A small paraffin lamp needs a fitting that joins its burner to its glass reservoir. The glass neck is 24.2 mm in diameter and 4 mm high, standing on a shoulder 29 mm across. The burner has an M18 × 1 male thread, 5 mm long from its foot to its seat, and a seating flange 21.2 mm across. It is unscrewed by hand for every filling, and may reach about 90 °C. The glass varies from piece to piece and must not be strained. 200 a year.

Glass cannot be gripped hard or held to a close size, so I leave room for cement: a 25 mm bore, 4.5 mm deep, gives 0.4 mm all round the neck and 0.5 mm above it. The cement takes up the scatter and seals the joint.

Above the bore the ring steps in to the M18 × 1 thread, 5 mm long, so the burner's whole threaded length goes in. The flat top, out to 26 mm, carries the burner's flange. I turn it from brass, which resists paraffin, cuts a clean fine thread and does not rust to the burner. It is turned and tapped from one end, then bored from behind for the neck. The outside swells to 32 mm with rounded edges for the fingers, and the wall round the cement is 2.8 mm at the foot and 1.9 mm at its thinnest, at the top of the bore. Overall height is 9.5 mm.

The model, in CadQuery:

```python
"""Font collar, for the neck of the glass reservoir. Its axis is z, and its foot, on the glass shoulder, lies at z = 297, not at 0."""

import cadquery as cq

NECK_D = 25
COLLAR_FOOT, COLLAR_TOP = 297, 306.5
BURNER_THREAD = 18
BURNER_FOOT = 301.5


collar = (
    cq.Workplane("XZ")
    .moveTo(NECK_D / 2, COLLAR_FOOT)
    .lineTo(15.3, COLLAR_FOOT)
    .radiusArc((16, COLLAR_FOOT + 0.7), -0.7)
    .lineTo(16, 299.5)
    .radiusArc((14.5, 301), -1.5)
    .lineTo(14, COLLAR_TOP - 1)
    .radiusArc((13, COLLAR_TOP), -1)
    .lineTo(BURNER_THREAD / 2, COLLAR_TOP)
    .lineTo(BURNER_THREAD / 2, BURNER_FOOT)
    .lineTo(NECK_D / 2, BURNER_FOOT)
    .close()
    .revolve(360, (0, 0), (0, 1))
)

result = collar
```
